When the dust bin of a floor robot is pushed home, its flat front stops 2 mm short of the end of an air duct, and the gap has to be sealed against 2,000 Pa of suction. The duct's opening is 141 mm wide and 10.1 mm high with about 4 mm of flat face round it, the bin's own opening opposite is 135 × 9.8 mm, and the bin arrives square to the face, comes out daily and is held by a light finger latch, so the seal may push back with no more than 5 N. Dust and splashes of water reach it; one is fitted per robot, 100,000 a year.

Five newtons round some 320 mm of seal is only 0.016 N per mm. A solid ring or a foam strip squeezed over its full width could easily push harder, so I use a thin lip that bends.

A flat foot, 1.5 mm wide and 0.8 mm thick, is glued round the duct's opening. From it the lip leans outward at 55 degrees and is under 0.9 mm thick. It stands 2.8 mm high when free, so the bin bends it by 0.8 mm. I estimate less than 0.01 N per mm, about 3 N in all, still to be tested.

Because the lip leans outward, the air outside presses it on to the bin when the fan runs, and the seal tightens by itself. The part is compression moulded in soft EPDM, Shore 40 A, which stands water and keeps its spring. Its opening is 0.2 mm inside the duct's edge all round.

The part in build123d (millimetres):

```python
"""Mouth gasket. The foot is glued to the duct's face at z = 0 and the lip points to the bin, toward +z; x runs along the opening and y up, with the opening's centre at x = 13.5, y = 55.55."""

from build123d import *

DRAFT = 1
DUCT_Z0 = 48.5
DUCT_Z1 = 60.6
DUCT_WALL = 2
FILTER_BOX = (-59, 86, 45, 63.5)
LIP_W, LIP_FOOT, LIP_FLARE, LIP_GAP = 1.5, 0.8, 55, 2


def poly(points):
    """An outline through corners (x, y) or (x, y, radius)."""
    with BuildSketch() as sketch:
        Polygon(*[p[:2] for p in points], align=None)
        for x, y, r in [p for p in points if len(p) > 2 and p[2]]:
            fillet(sketch.vertices().sort_by_distance((x, y))[0], r)
    return sketch.sketch


def rect(x0, x1, y0, y1, r=0, grow=0):
    (x0, x1), (y0, y1) = sorted((x0, x1)), sorted((y0, y1))
    return poly([(x0 - grow, y0 - grow, r), (x1 + grow, y0 - grow, r), (x1 + grow, y1 + grow, r), (x0 - grow, y1 + grow, r)])


def prism(shapes, start, end, draft=DRAFT, axis="z"):
    """Extrudes sketches along an axis: full size at start, narrowing by the draft toward end. Across x a sketch is (y, z), across y it is (x, z)."""
    plane, sign = {"z": (Plane.XY, 1), "x": (Plane.YZ, 1), "y": (Plane.XZ, -1)}[axis]
    start, end, solids = sign * start, sign * end, []
    for face in [f for shape in (shapes if isinstance(shapes, list) else [shapes]) for f in shape.faces()]:
        solid = Solid.extrude(Pos(0, 0, start) * face, (0, 0, end - start))
        if draft:
            walls = [f for f in solid.faces() if abs(f.normal_at().Z) < 0.01]
            solid = solid.draft(walls, Plane((0, 0, start), z_dir=(0, 0, end - start)), draft)
        solids.append(plane.location * solid)
    return solids


def pad(shapes, start, end, draft=DRAFT, axis="z"):
    add(prism(shapes, start, end, draft, axis))


def pocket(shapes, start, end, draft=DRAFT, axis="z"):
    add(prism(shapes, start, end, draft, axis), mode=Mode.SUBTRACT)


def duct_mouth(grow):
    return rect(FILTER_BOX[0] + DUCT_WALL, FILTER_BOX[1] - DUCT_WALL, DUCT_Z0 + DUCT_WALL, DUCT_Z1, 1 + grow, grow - 0.2)


outline = duct_mouth
squeeze = 0.8

with BuildPart() as part:
    pad(outline(LIP_W), 0, LIP_FOOT, 0)
    pad(outline(LIP_W), LIP_FOOT, LIP_GAP + squeeze, -LIP_FLARE)
    pocket(outline(0), LIP_FOOT, LIP_GAP + squeeze, -LIP_FLARE)
    pocket(outline(0), -1, LIP_FOOT, 0)

result = part.part
```
